We need the piece that joins a sampler's spindle to its turntable. Take the spindle's top end as z = 0.

The spindle is 12 in diameter, with a flat 5.5 from its axis that runs 35 down. A pulley on it ends at z = -26. A 4 mm spider with a 24.3 centre hole lies with its underside at z = -1 and is held by four M4 screws on a 43 circle. The turntable's centre, 3 thick with a 14.2 hole, rests at z = 8; its four M4 screws are on the same circle, midway between the others, and pass through the spider. The tray's clamping knob has an M6 stud whose end reaches down to z = 3. It is undone every day.

The drive peaks at 2.2 N m, and a half-full tray tilts the joint with 2.1 N m. Dry, indoors. Quantity: 600 a year.

Three things must share one axis here: spindle, turntable and clamping stud. Turning gives that directly, and aluminium 6061 is strong enough and quick to cut.

The 12 mm bore is 14 deep and ends in a step that sits on the spindle's top, which fixes the height. An M4 set screw at z = -10 bears on the flat. At 2.2 N m it has to hold 2.2 / 0.006 = 370 N at the spindle's surface.

A flange of 54 diameter and 5 thick carries the spider and has all eight M4 threads. Above it a 24 mm boss centres the spider and ends at z = 8 as the turntable's seat. A 14 mm pilot, 3 high, centres the turntable.

The stud's tapped hole runs down through pilot and boss to the spindle's bore. A plain M6 thread there would engage 8 mm of the stud, a little over one and a quarter diameters. That is strong enough, but a bare aluminium thread wears when it is used daily. So the hole is tapped for a stainless wire insert, 7.3 mm across the thread. The insert is M6 and 9 mm long, and is set 0.5 mm below the pilot's top, so that it ends 1.5 mm above the spindle. The stud engages 7.5 mm of it.

CAD program (OpenSCAD, mm):

```openscad
// Hub. The spindle's top end, which is z = 0 in the brief, lies at z = 108 here.

$fn = 96;

WALL = 3;
SHEET = 2;
LEAD_IN = 0.5;
BRIDGE_Z = 60;
BEARING_BORE = 12;
HOUSING_TOP_Z = BRIDGE_Z - SHEET;
SPINDLE_ZS = [18, HOUSING_TOP_Z, 64, 108];
HUB_Z = 94;
HUB_BOSS_D = 24;
HUB_FLANGE_D = 54;
HUB_FLANGE_ZS = [102, 107];
HUB_SEAT_Z = 116;
HUB_PILOT_D = 14;
HUB_PCD = 43;
HUB_SCREW_Z = 98;
INSERT_TAP_D = 7.3;  // across the thread that takes the knob's wire insert, M6 x 9

HUB_TOP_Z = HUB_SEAT_Z + WALL;
TURNTABLE_SCREWS = 45;  // angle of the first screw
SPIDER_SCREWS = 0;

low = HUB_FLANGE_ZS[0];
high = HUB_FLANGE_ZS[1];
bore = BEARING_BORE / 2;
fillet_r = 0.5;
eps = 0.01;

module ring_of(radius, count, start = 0) {
    for (i = [0 : count - 1])
        rotate([0, 0, start + 360 * i / count])
            translate([radius, 0, 0])
                children();
}

module profile() {
    polygon(concat(
        [[bore + LEAD_IN, HUB_Z],
         [HUB_BOSS_D / 2, HUB_Z]],
        // fillet under the flange
        [for (a = [180 : -7.5 : 90])
            [HUB_BOSS_D / 2 + fillet_r + fillet_r * cos(a),
             low - fillet_r + fillet_r * sin(a)]],
        [[HUB_FLANGE_D / 2, low],
         [HUB_FLANGE_D / 2, high],
         [HUB_BOSS_D / 2, high],
         [HUB_BOSS_D / 2, HUB_SEAT_Z - LEAD_IN],
         [HUB_BOSS_D / 2 - LEAD_IN, HUB_SEAT_Z],
         [HUB_PILOT_D / 2, HUB_SEAT_Z],
         [HUB_PILOT_D / 2, HUB_TOP_Z - LEAD_IN],
         [HUB_PILOT_D / 2 - LEAD_IN, HUB_TOP_Z],
         [INSERT_TAP_D / 2, HUB_TOP_Z],
         [INSERT_TAP_D / 2, SPINDLE_ZS[3]],
         [bore, SPINDLE_ZS[3]],
         [bore, HUB_Z + LEAD_IN]]
    ));
}

module hub() {
    difference() {
        rotate_extrude()
            profile();

        for (start = [TURNTABLE_SCREWS, SPIDER_SCREWS])
            ring_of(HUB_PCD / 2, 4, start)
                translate([0, 0, low - eps])
                    cylinder(d = 4, h = high - low + 2 * eps);

        translate([0, 0, HUB_SCREW_Z])
            rotate([0, 90, 0])
                cylinder(d = 4, h = HUB_BOSS_D);
    }
}

hub();
```
